The scrubbing head of a floor robot is raised by a plunger with a collar. This part links the collar to the head's carrier so that the head follows it upward. Sizes are in mm from the carrier's top face, on the lift axis.

- Collar: 20 in diameter, from 30 to 33 high, with a 10 stem above it. A spring 16 across stands between carrier and collar and must stay free.
- Carrier: 5 thick, with two 4.5 holes at 26 on either side of the axis. Screws can only be driven from below.
- The part passes through a chassis opening of 76 × 32, while the head moves 22 up and 5 down.
- Lifting takes 30 N; a jammed head can bring 150 N.
- Splashing water and detergent.
- 2,000 a year, without welding.

The collar needs something over it, and the spring below it needs room. A hat in bent sheet does both in one piece, and at 2,000 a year a laser needs no tool.

The sheet is 2 mm thick and 24 wide. The legs stand 28 apart inside, which leaves 4 mm beside the collar. The crown's underside is at 33, so it rests on the collar without lost travel, and its 10.6 hole passes the stem. The feet span 68, leaving 4 mm at each side of the chassis opening.

Two millimetres is too thin for a good M4 thread, and nobody can hold a nut there. The feet have 5.4 holes for clinch nuts, which set well in soft galvanised steel. The zinc also deals with the splashes.

The crown is weakest across its hole. At 150 N, taken as hinged at the legs, it sees 150 × 30 / 4 / 8.9 = 126 MPa. Normal lifting gives a fifth of that.

CAD program (CadQuery, mm):

```python
"""Lift stirrup."""

import cadquery as cq

CLINCH_HOLE = {3: 4.2, 4: 5.4}
CARRIER_TOP = 78
COLLAR_Z = (108, 111)
STIRRUP_T = 2
STIRRUP_PITCH = 52


def corners(*places):
    """Picks the edges along Y that pass through (x, z), on either side of the middle."""
    return lambda e: any(
        abs(abs(e.Center().x) - x) < 1e-3 and abs(e.Center().z - z) < 1e-3 for x, z in places
    )


def make_lift_stirrup():
    top, foot = COLLAR_Z[1] - CARRIER_TOP, STIRRUP_PITCH / 2 + 8
    t = STIRRUP_T
    inside, outside = 14, 14 + t
    return (
        cq.Workplane("XZ")
        .polyline([
            (-foot, 0), (-inside, 0), (-inside, top), (inside, top), (inside, 0), (foot, 0),
            (foot, t), (outside, t), (outside, top + t), (-outside, top + t), (-outside, t), (-foot, t),
        ])
        .close()
        .extrude(12, both=True)
        .edges("|Y").filter(corners((outside, t), (inside, top))).fillet(t)
        .edges("|Y").filter(corners((inside, 0), (outside, top + t))).fillet(2 * t)
        .faces(">Z").workplane(origin=(0, 0, 0))
        .hole(10.6)
        .pushPoints([(-STIRRUP_PITCH / 2, 0), (STIRRUP_PITCH / 2, 0)])
        .hole(CLINCH_HOLE[4])
    )


result = make_lift_stirrup()
```
